On the flat top of a servomotor's frame, 39 mm wide over edges rounded to 0.7 mm, a socket must bring in three phases (102 V, 8.1 A peak) and earth, keep out water jets, and accept its plug one way only; 30,000 are made a year. With zero at the socket's centre on that flat, 6 mm from the flat's middle towards the earth pin's side, and y towards the flange, the 1.2 mm phase pins rise at x = 5, 2 and -1 to 8 mm, their top 4.5 mm inside the plug. They come up at y -4.9 through a 9.9 x 9 mm window centred at x 2, y -2.3, below which the stator is later potted, and are cranked 0.5 mm above the flat to y 0. The earth pin, also 1.2 mm, stands at x -5, y 0 on a hexagon 3.5 mm across flats and 1.5 mm high, a 2 mm dowel sticks up 1.2 mm at x 6, y 5.5, and the plug slips over a wall of 15.8 x 8 mm, 5.6 mm high, with M2 screws on 20.6 x 12 mm.

Pins 3 mm apart leave 1.8 mm of bare plastic between them. Ribs 2 mm high lengthen that path to 5.8 mm, and are moulded in one piece with the socket from flame-retardant PBT.

The pad is 27 x 18 mm and 3.5 mm high, so 4.5 mm of each phase pin stands free for the plug. Underneath it is hollow to 2 mm, which clears the top of the earth pin's hexagon by 0.5 mm and the dowel by 0.8 mm; sideways, the hexagon's corners pass the collar by only 0.09 mm. Its rim is bonded to the frame and seals there. At the earth pin's end only 0.8 mm of the rim's 1.5 mm lies on the flat, and glue must fill the wedge over the frame's rounded edge. Solid corners hold four M2 inserts. Their holes run right through the pad, so the glue must ring each of them too, on the 1.2 mm of plastic towards the hollow, or water that creeps down a screw gets in.

A collar reaches 2.5 mm into the window, with a separate cell for each phase. An eye runs right across it, so the potting resin flows through, sets and locks the socket down; glue alone need not take the pull of a plug. A slide in the mould forms that eye. A 1.2 mm rib inside the wall keys the plug.

CAD program (build123d, mm):

```python
"""Power socket."""

import functools
import math
from build123d import *

SIZE = 60
EDGE_R = 0.7
DRAFT = 0.5
LEAD_IN = 0.3
POWER_AT = (-6, SIZE / 2, 61)  # the socket's zero on the motor: x across and y up from the shaft's axis, z back from the mounting face
POWER_PAD = (27, 18, 3.5)
POWER_INSERTS = (20.6, 12)
POWER_SHROUD = (15.8, 8, 5.6)
POWER_MOAT = (1.5, 0.5)  # width and depth of the groove round the shroud
POWER_PITCH = 3
PHASE_PINS = [2 + POWER_PITCH * k for k in (1, 0, -1)]  # U, V, W
EARTH_PIN = -5
BARRIER = (0.8, 2)  # ribs between the contacts, for 5.8 of creepage: width, height
FRAME_WINDOW = (POWER_AT[0] + PHASE_PINS[1], 63.3, 9.9, 9)  # x and z on the motor, width, length
COLLAR_H = 2.5  # the socket's collar stands so far into that window
COLLAR_CELL = (2.2, 7)  # one for each phase
COLLAR_EYE = (3.6, 1.3)  # right across the collar: the stator's resin runs through it and locks the socket on
CONTACT = (1.2, 4.5, 1.5)  # wire, height over the socket's floor, bend radius
WINDOW_R = 2.2
SOCKET_WALL = 1.5
SHROUD_WALL = 1.1
SHROUD_R = 1.6
SHROUD_KEY = (1.2, 1)  # a rib on one wall, so that the plug fits one way only: width, depth
SOCKET_DRAFT = 1
INSERT = (3, 3)
UP = (Align.CENTER, Align.CENTER, Align.MIN)
DOWN = (Align.CENTER, Align.CENTER, Align.MAX)


def slope(length, angle=DRAFT):
    return length * math.tan(math.radians(angle))


COLLAR_AT = (FRAME_WINDOW[0] - POWER_AT[0], POWER_AT[2] - FRAME_WINDOW[1])


def drafted_block(width, depth, corner, z, height):
    """A round-cornered block on the plane at z, which narrows away from it."""
    with BuildPart() as block:
        for level, lean in ((z, 0), (z + height, slope(abs(height), SOCKET_DRAFT))):
            with BuildSketch(Plane.XY.offset(level)):
                RectangleRounded(width - 2 * lean, depth - 2 * lean, corner - lean)
        loft(ruled=True)
    return block.part


def shroud(size, z, key_x):
    """The wall round a socket's contacts, over which its plug or cap goes, with the key rib inside its front."""
    width, depth, height = size
    outside = drafted_block(width, depth, SHROUD_R, z, height)
    inside = drafted_block(width - 2 * SHROUD_WALL, depth - 2 * SHROUD_WALL, SHROUD_R - SHROUD_WALL / 2, z + height, -height)
    with BuildPart() as wall:
        add(outside)
        add(inside, mode=Mode.SUBTRACT)
        with BuildSketch(Plane.XY.offset(z)):
            with Locations((key_x, depth / 2 - SHROUD_WALL / 2)):
                Rectangle(SHROUD_KEY[0], SHROUD_KEY[1] + SHROUD_WALL / 2, align=(Align.CENTER, Align.MAX))
        extrude(amount=height, taper=DRAFT)
    return wall.part


def collar_eye():
    with BuildPart() as eye:
        with Locations(COLLAR_AT):
            Box(2 * SIZE, *COLLAR_EYE, align=DOWN)
    return eye.part


@functools.cache
def make_power_socket():
    width, depth, height = POWER_PAD
    pins, ceiling, moat = PHASE_PINS + [EARTH_PIN], height - SOCKET_WALL, POWER_MOAT[0]
    gaps = [(a + b) / 2 for a, b in zip(pins, pins[1:])]
    wall, eye = shroud(POWER_SHROUD, height, gaps[-1]), collar_eye()
    collar = drafted_block(FRAME_WINDOW[2] - 0.1, FRAME_WINDOW[3] - 0.1, WINDOW_R, ceiling, -ceiling - COLLAR_H)
    cell = drafted_block(*COLLAR_CELL, 0.9, -COLLAR_H, ceiling + COLLAR_H)
    with BuildPart() as socket:
        with BuildSketch():
            RectangleRounded(width, depth, EDGE_R)
        extrude(amount=height, taper=SOCKET_DRAFT)
        chamfer(socket.edges().group_by(Axis.Z)[-1], LEAD_IN)
        with BuildSketch():  # hollow underneath, over the earth contact's hexagon and the core's dowel
            RectangleRounded(width - 2 * SOCKET_WALL, depth - 2 * SOCKET_WALL, 1)
            with GridLocations(POWER_INSERTS[0] + INSERT[0], POWER_INSERTS[1] + INSERT[0], 2, 2):
                RectangleRounded(2.8 * INSERT[0], 2.8 * INSERT[0], 2.4, mode=Mode.SUBTRACT)
        extrude(amount=ceiling, mode=Mode.SUBTRACT)
        with BuildSketch(Plane.XY.offset(height)):
            RectangleRounded(POWER_SHROUD[0] + 2 * moat, POWER_SHROUD[1] + 2 * moat, SHROUD_R + moat)
            RectangleRounded(*POWER_SHROUD[:2], SHROUD_R, mode=Mode.SUBTRACT)
        extrude(amount=-POWER_MOAT[1], mode=Mode.SUBTRACT)
        add(wall)
        with Locations([(x, 0, height) for x in gaps]):
            Box(BARRIER[0], POWER_SHROUD[1] - SHROUD_WALL, BARRIER[1], align=UP)
        with Locations(COLLAR_AT):
            add(collar)
        with Locations([(x, COLLAR_AT[1]) for x in PHASE_PINS]):
            add(cell, mode=Mode.SUBTRACT)
        add(eye, mode=Mode.SUBTRACT)
        with BuildSketch():
            with GridLocations(*POWER_INSERTS, 2, 2):
                Circle(INSERT[0] / 2)
        extrude(amount=height, mode=Mode.SUBTRACT)
        with Locations([(x, 0, ceiling) for x in pins]):
            Cylinder(CONTACT[0] / 2 + 0.025, SOCKET_WALL, align=UP, mode=Mode.SUBTRACT)
    return socket.part


result = make_power_socket()
```
